Main body of a pneumatic swivel drive, 10,000 a year. Datum: shaft axis; z from the chamber's middle toward the stops, y up.
- Chamber: 46 bore, end wall at z = 8, corners 2.3. A cover closes it at z = -4 over a seal ring, 48.4 across and 1 thick, with M4 screws at (±20, 21.5) and (±17.5, -24) and 2.5 dowels at (±22.4, 15).
- Shaft: 10 mm bush, its flange seated at z = 18.2; O-ring 8 x 1.5 between chamber and bush.
- Divider: two 3 mm pins at (±8.8, 10.9), 2 mm into the wall.
- Stop ring: seated at z = 16.5, with a 16 bore, a 15.2 gap in its rim above the axis, and M3 screws at (0, 16.7) and (0, -14.4). Below z = 13 the gap is 16.5 wide. The rim is 36.4 inside and reaches down to z = 10.5, and two webs beside the lower screw stand 12.5 apart. A clamp nut runs under the ring on each side, 10.5 to 17.7 from the axis and down to z = 13. The ring passes on blows of 650 N at 12.5 radius.
- Top, y = 29, all at z = 0: M5 ports at x = ±14; mounting holes at x = ±30, for M5 from below or M4 from above. The ears around these lie on a plate at y = 17. Also in the top, at z = 8.2: holes for a holder at x = ±14, 2.5 across and 5 deep.
Air at 8 bar, -10 to 60 °C.

At 10,000 a year a zinc die casting pays, with milling only for bores, threads and the faces that meet other parts. The die opens square to the port face, and a slide on each broad side forms the chamber and the rear boss. Impregnation shuts pores against 8 bar.

The rear wall is 2.25 mm, with a 1.5 mm pad over the middle 36 mm, where the pins enter. Cored pockets beside and between the ports keep the walls even.

The stop ring's blow has two parts, and each gets its own seat. A 16.03 mm pilot is a press fit in the ring's bore and takes the side force. A lug milled to 15.21 mm fills the gap in its rim and takes the torque. The M3 screws then only hold the ring down. The lower one stands in a pedestal 12 mm wide, tied to the bearing boss. Their holes stop 1.9 mm short of the chamber.

The ears are 12 mm thick: a counterbore 6 mm deep sinks an M4 head, and the M5 thread lies below it.

The part in CadQuery (millimetres):

```python
"""Housing."""

import math
import cadquery as cq

THICK = 20.5
HALF = THICK / 2
LENGTH = 72
PORT_FACE = 29  # above the axis
FOOT = 29  # below the axis
BODY_R = 25.25  # the flanks clear an M5 head or an M4 nut under the ears
EAR_UNDER = 17  # underside of the ears above the axis
EAR_END = 9.5
EAR_CUT = 6
EAR_BLEND = 4
CAST_DRAFT, CORE_DRAFT = 1, 2.2
MOUNT_PITCH = 60
MOUNT_BORE, MOUNT_BORE_DEPTH = 8.8, 6  # sinks the head of an M4, or of an M5 x 6 that is parked in one ear
MOUNT_THREAD = 5  # the ears lie on a forked or windowed plate: M5 from below, or M4 through from above
PORT_PITCH = 28
PORT_THREAD, PORT_TAP_DRILL = 5, 4.2  # M5 pneumatic port
PORT_THREAD_DEPTH, PORT_DRILL_DEPTH = 6, 7.4
PORT_LAND, PORT_LAND_DEPTH = 7.6, 0.3
AIRWAY, AIRWAY_DEPTH = 2.5, 13
HOLDER_D, HOLDER_Z, HOLDER_DEPTH = 2.5, 8.2, 5
LABEL_ALONG, LABEL_ACROSS, LABEL_DEPTH = 17.5, 17, 0.7
MARK_D, MARK_X, MARK_Z, MARK_DEPTH = 5.6, 22, 6.5, 0.2  # ejector marks
LEAD_IN, THREAD_LEAD = 0.3, 0.2
BORE_R = 23
WIDTH = 16
CORNER = 2.3
WALL = WIDTH / 2  # each end wall, from the middle of the housing
RIM_LEAD, RIM_ANGLE = 0.3, 30  # lead-in for the seals on both rims of the bore
JOINT = -4
REBATE_R, REBATE_DEPTH = 24.5, 0.8
COVER_GAP = 0.25
UPPER_SCREW, UPPER_LOBE = (20, 21.5), 5.25
LOWER_SCREW = (17.5, -24)
LOWER_LOBE = FOOT + LOWER_SCREW[1]
COVER_SCREWS = [(side * x, y) for x, y in (UPPER_SCREW, LOWER_SCREW) for side in (1, -1)]
COVER_THREAD = 4
RELIEF_D, RELIEF_DEPTH = 6, 4  # cored behind each cover screw
POCKETS = [(23.9, 10), (23.9, 17), (18.8, 17)], [(4.3, 24.7), (10.8, 22.7), (10.8, 26.8), (4.3, 26.8)]
POCKET_FLOOR, POCKET_CORNER = 2.4, 0.9
DOWEL_D = 2.5
DOWELS = [(22.4, 15), (-22.4, 15)]
DOWEL_PILOT = 2.35
DOWEL_PRESS = 0.02
DOWEL_REAMED = 3.8
REAM_ROOM = 0.7
GLAND_D = 10.5
GLAND_DEPTH = 1.7
BUSH_D = 10
BUSH_LEAD = 0.5
FLANGE_T = 1
REAR_BUSH = 9.5
REAR_FACE = WALL + GLAND_DEPTH + REAR_BUSH - FLANGE_T
PIN_D = 3
PIN_R = 14
PIN_ANGLE = 39
PIN_PLAY, PIN_HOLE_DEPTH = 0.04, 2.1
PAD_R, PAD_H = 18, 1.5
BOSS_R, PILOT_D, PILOT_PRESS = 9.5, 16, 0.03  # H7/r6: the track ring is pressed on this pilot, which takes the blows' side force
LUG_W, LUG_R = 16, 21
FLATS_W, FLATS_PRESS, FLATS_DEPTH = 15.2, 0.01, 3.7  # the lug's top is a key between two lands of the track ring, and takes the blows' torque
FLATS_LEAD = 0.5
TRACK_Z = 16.5
TRACK_SCREWS = [(0, 16.7), (0, -14.4)]
TRACK_THREAD, TRACK_THREAD_DEPTH, TRACK_TAP_DRILL, TRACK_DRILL_DEPTH = 3, 5.8, 2.5, 6.6  # 1.9 of wall stays over the chamber
POST_R, RIB_T = 3.1, 2
PEDESTAL_W, PEDESTAL_R, PEDESTAL_CORNER = 12, 17.4, 2  # it takes the lower screw, and is braced against the boss
PEDESTAL_CORE, PEDESTAL_CORE_W, PEDESTAL_CORE_AT = 7, 2.6, 10  # cored out between screw and boss


def polar(r, angle):
    return r * math.cos(math.radians(angle)), r * math.sin(math.radians(angle))


def slope(angle):
    return math.tan(math.radians(angle))


PINS = [polar(PIN_R, 90 + side * PIN_ANGLE) for side in (1, -1)]
RIM_LENGTH = RIM_LEAD / slope(RIM_ANGLE)
PORT_PLANE = cq.Plane((0, PORT_FACE, 0), (1, 0, 0), (0, 1, 0))
PORTS = [(side * PORT_PITCH / 2, 0) for side in (1, -1)]
MOUNTS = [(side * MOUNT_PITCH / 2, 0) for side in (1, -1)]
HOLDERS = [(x, -HOLDER_Z) for x, _ in PORTS]


def level(z):
    return cq.Workplane("XY", origin=(0, 0, z))


def into_port_face():
    """Workplane on the port face that looks down into the housing."""
    return cq.Workplane("XZ", origin=(0, PORT_FACE, 0))


def turned(*points):
    """A round piece, from (radius, z) corners."""
    return cq.Workplane("XZ").polyline(points).close().revolve(360, (0, 0), (0, 1))


def clipped(radius, center, width, height, corners, corner_r):
    """A rectangle clipped by a circle about the axis, with the selected corners rounded."""
    return (
        cq.Sketch()
        .push([center])
        .rect(width, height)
        .reset()
        .circle(radius, mode="i")
        .vertices(corners)
        .fillet(corner_r)
    )


def rim_lead():
    """The housing's rebate for the joint seal, between the lead-ins of both rims."""
    floor, mouth, inside = JOINT + REBATE_DEPTH, BORE_R + RIM_LEAD, BORE_R - RIM_LEAD
    return turned((inside, JOINT - 2 * RIM_LENGTH), (mouth, JOINT), (REBATE_R, JOINT), (REBATE_R, floor), (mouth, floor), (inside, floor + 2 * RIM_LENGTH))


def belly():
    """The body below the axis: a round wall and two feet."""
    x, y = LOWER_SCREW
    lean = -y * slope(CAST_DRAFT)
    dx, dy = polar(LOWER_LOBE, 135)
    wall = level(-HALF).moveTo(-BODY_R, 0).threePointArc((0, -BODY_R), (BODY_R, 0)).close().extrude(THICK)
    foot = (
        level(-HALF)
        .moveTo(x + LOWER_LOBE, y)
        .threePointArc((x, y - LOWER_LOBE), (x + dx, y + dy))
        .lineTo(0, 0)
        .lineTo(x + LOWER_LOBE + lean, 0)
        .close()
        .extrude(THICK)
    )
    return (
        wall.union(foot)
        .union(foot.mirror("YZ"))
        .edges("|Z")
        .filter(lambda e: e.Center().y < -1 and abs(math.hypot(e.Center().x, e.Center().y) - BODY_R) < 1e-3)
        .fillet(3)
    )


def cover_crown():
    """Room for the cover, which tucks in between the ears and under the port face."""
    bottom, top = -FOOT - 1, UPPER_SCREW[1] + UPPER_LOBE + COVER_GAP
    return (
        level(-HALF)
        .moveTo(0, (bottom + top) / 2)
        .rect(2 * (BODY_R + COVER_GAP), top - bottom)
        .extrude(HALF + JOINT)
        .edges("|Z and >Y")
        .fillet(UPPER_LOBE + COVER_GAP)
    )


def ear_corners():
    """What is cut from the four corners of the port face."""
    end, shoulder = LENGTH / 2, LENGTH / 2 - EAR_CUT
    tip = EAR_END / 2 - (HALF - EAR_END / 2) / EAR_CUT
    plan = (
        into_port_face()
        .polyline([(shoulder, -HALF), (end + 1, -tip), (end + 1, tip), (shoulder, HALF), (-shoulder, HALF), (-end - 1, tip), (-end - 1, -tip), (-shoulder, -HALF)])
        .close()
        .extrude(PORT_FACE - EAR_UNDER)
        .edges("|Y")
        .filter(lambda e: abs(e.Center().x) < end)
        .fillet(EAR_BLEND)
    )
    return into_port_face().rect(LENGTH + 2, THICK).extrude(PORT_FACE - EAR_UNDER).cut(plan)


def track_lug():
    """The lug that keys the track ring, with the neck that joins it to the screw post."""
    height, inner = TRACK_Z - HALF, PAD_R + 0.3
    lug = level(HALF).placeSketch(clipped(LUG_R, (0, 19), LUG_W, 6, ">Y", 0.5)).extrude(height, taper=CORE_DRAFT)
    # the gap between lug and pad, beside the neck
    gap = level(HALF).placeSketch(clipped(inner, (POST_R + 3.5, 15), 7, 10, ">Y", 0.5)).extrude(height, taper=-CORE_DRAFT)
    below = level(HALF).moveTo(0, PAD_R - 3).rect(2 * POST_R + 2, 4).extrude(height)
    return lug.cut(gap).cut(gap.mirror("YZ")).cut(below)


def track_seat():
    """Bearing boss, screw post, rib, pedestal and the lug that keys the track ring."""
    height, post_y = TRACK_Z - HALF, TRACK_SCREWS[0][1]
    boss = level(HALF).circle(BOSS_R).extrude(height, taper=CORE_DRAFT)
    rib = level(HALF).moveTo(0, post_y / 2).rect(RIB_T, post_y).extrude(height, taper=CORE_DRAFT)
    post = (
        level(HALF)
        .moveTo(-POST_R, post_y)
        .threePointArc((0, post_y - POST_R), (POST_R, post_y))
        .lineTo(POST_R, LUG_R - 1)
        .lineTo(-POST_R, LUG_R - 1)
        .close()
        .extrude(height, taper=CORE_DRAFT)
    )
    pedestal = (
        level(HALF)
        .placeSketch(clipped(PEDESTAL_R, (0, -PAD_R / 2), PEDESTAL_W, PAD_R, "<Y", PEDESTAL_CORNER))
        .extrude(height, taper=CORE_DRAFT)
    )
    core = level(HALF).moveTo(0, -PEDESTAL_CORE_AT).slot2D(PEDESTAL_CORE, PEDESTAL_CORE_W).extrude(height, taper=-CORE_DRAFT)
    return boss.union(pedestal).cut(core).union(rib).union(track_lug().union(post))


def is_root(edge):
    """Whether an edge is at the foot of the boss or the pedestal, on top of the pad."""
    p = edge.positionAt(0.5)
    if abs(p.z - HALF - PAD_H) > 0.01:
        return False
    return abs(math.hypot(p.x, p.y) - BOSS_R) < 0.1 or (-PEDESTAL_R < p.y < 0 and abs(p.x) < PEDESTAL_W / 2)


def lug_flat():
    """What is milled from one flank of the lug, with a lead-in at the top."""
    flat, foot = (FLATS_W + FLATS_PRESS) / 2, TRACK_Z - FLATS_DEPTH
    return (
        cq.Workplane("XZ", origin=(0, LUG_R, 0))
        .polyline([(flat, foot), (LUG_W / 2, foot), (LUG_W / 2, TRACK_Z), (flat - FLATS_LEAD, TRACK_Z), (flat, TRACK_Z - FLATS_LEAD)])
        .close()
        .extrude(LUG_R - BOSS_R)
    )


def corner_pockets():
    """Cored from the rear, beside and between the ports, to keep the walls even."""
    outlines = [cq.Sketch().polygon([*corners, corners[0]]).vertices().fillet(POCKET_CORNER) for corners in POCKETS]
    return (
        cq.Workplane(cq.Plane((0, 0, HALF), (-1, 0, 0), (0, 0, -1)))
        .placeSketch(*outlines)
        .extrude(HALF - POCKET_FLOOR, taper=CORE_DRAFT)
    )


def bush_seat():
    """From the chamber wall out to the boss's face: the O-ring's counterbore, then the seat of the bush."""
    r, seat, end = GLAND_D / 2, BUSH_D / 2, REAR_FACE
    return turned((0, WALL), (r + LEAD_IN, WALL), (r, WALL + LEAD_IN / slope(RIM_ANGLE)), (r, WALL + GLAND_DEPTH), (seat, WALL + GLAND_DEPTH),
                  (seat, end - BUSH_LEAD), (seat + BUSH_LEAD, end), (0, end))


def drilled(plane, places, *steps, point=True):
    """Holes down from a plane through (diameter, depth) corners, that end in a drill's point."""
    d, depth = steps[-1]
    hole = turned((0, 0), *[(w / 2, -z) for w, z in steps], (0, -depth - point * d / 2 / slope(59))).val()
    return cq.Workplane(plane).pushPoints(places).eachpoint(lambda loc: hole.moved(loc), True)


def tapped(d, top=0.0):
    """The chamfered mouth of a thread, as corners for drilled."""
    return (d + 2 * THREAD_LEAD, top), (d, top + THREAD_LEAD)


# body, ears and port face
side, end = BODY_R + COVER_GAP, LENGTH / 2
top = end - (PORT_FACE - EAR_UNDER) * slope(CAST_DRAFT)
right = [(BODY_R, 0), (side, EAR_UNDER), (end, EAR_UNDER), (top, PORT_FACE)]
upper = level(-HALF).polyline([*right, *[(-x, y) for x, y in reversed(right)]]).close().extrude(THICK)
pockets = corner_pockets()
housing = (
    upper.union(belly())
    .cut(ear_corners())
    .cut(cover_crown())
    .cut(pockets)
    .cut(pockets.mirror("YZ"))
)

# seat of the track ring
pad = level(HALF).circle(PAD_R).extrude(PAD_H, taper=3)
housing = housing.union(pad).union(track_seat()).edges().filter(is_root).fillet(0.4)
flat = lug_flat()
r = (PILOT_D + PILOT_PRESS) / 2
pilot = turned((0, TRACK_Z), (r, TRACK_Z), (r, REAR_FACE - LEAD_IN), (r - LEAD_IN, REAR_FACE), (0, REAR_FACE))
housing = (
    housing.cut(flat)
    .cut(flat.mirror("YZ"))
    .union(pilot)
    .cut(drilled(cq.Plane.XY(origin=(0, 0, TRACK_Z)), TRACK_SCREWS, *tapped(TRACK_THREAD), (TRACK_THREAD, TRACK_THREAD_DEPTH),
                 (TRACK_TAP_DRILL, TRACK_THREAD_DEPTH), (TRACK_TAP_DRILL, TRACK_DRILL_DEPTH), point=False))
)

# chamber, seat of the rear bush and holes for the divider's pins
chamber = level(-WALL).circle(BORE_R).extrude(WIDTH).edges("%CIRCLE").fillet(CORNER)
housing = (
    housing.cut(chamber)
    .cut(rim_lead())
    .cut(bush_seat())
    .cut(level(WALL).pushPoints(PINS).circle((PIN_D + PIN_PLAY) / 2).extrude(PIN_HOLE_DEPTH))
)

# cover screws and dowels
joint_face = cq.Plane((0, 0, JOINT), (-1, 0, 0), (0, 0, -1))
housing = (
    housing.cut(drilled(cq.Plane.XY(origin=(0, 0, HALF)), COVER_SCREWS, (RELIEF_D, 0), (RELIEF_D - 0.4, RELIEF_DEPTH), point=False))
    .cut(drilled(joint_face, COVER_SCREWS, *tapped(COVER_THREAD), (COVER_THREAD, HALF - JOINT)))
    .cut(drilled(joint_face, DOWELS, (DOWEL_D + 2 * LEAD_IN, 0), (DOWEL_D - DOWEL_PRESS, LEAD_IN), (DOWEL_D - DOWEL_PRESS, DOWEL_REAMED),
                 (DOWEL_PILOT, DOWEL_REAMED), (DOWEL_PILOT, DOWEL_REAMED + REAM_ROOM)))
)

# port face: label recess, ejector marks, mounting holes, M5 ports and holder holes
label = cq.Sketch().rect(LABEL_ACROSS, LABEL_ALONG).vertices().fillet(0.4)
mouth = MOUNT_BORE + 2 * MOUNT_BORE_DEPTH * slope(CORE_DRAFT)
housing = (
    housing.cut(into_port_face().placeSketch(label).extrude(LABEL_DEPTH, taper=10))
    .cut(into_port_face().rarray(2 * MARK_X, 2 * MARK_Z, 2, 2).circle(MARK_D / 2).extrude(MARK_DEPTH))
    .cut(drilled(PORT_PLANE, MOUNTS, (mouth, 0), (MOUNT_BORE, MOUNT_BORE_DEPTH), *tapped(MOUNT_THREAD, MOUNT_BORE_DEPTH),
                 (MOUNT_THREAD, PORT_FACE - EAR_UNDER)))
    .cut(drilled(PORT_PLANE, PORTS, (PORT_LAND, 0), (PORT_LAND, PORT_LAND_DEPTH), *tapped(PORT_THREAD, PORT_LAND_DEPTH),
                 (PORT_THREAD, PORT_THREAD_DEPTH), (PORT_TAP_DRILL, PORT_THREAD_DEPTH), (PORT_TAP_DRILL, PORT_DRILL_DEPTH)))
    .cut(into_port_face().pushPoints(PORTS).circle(AIRWAY / 2).extrude(AIRWAY_DEPTH))
    .cut(drilled(PORT_PLANE, HOLDERS, (HOLDER_D + 2 * LEAD_IN, 0), (HOLDER_D, LEAD_IN), (HOLDER_D, HOLDER_DEPTH)))
)

result = housing
```
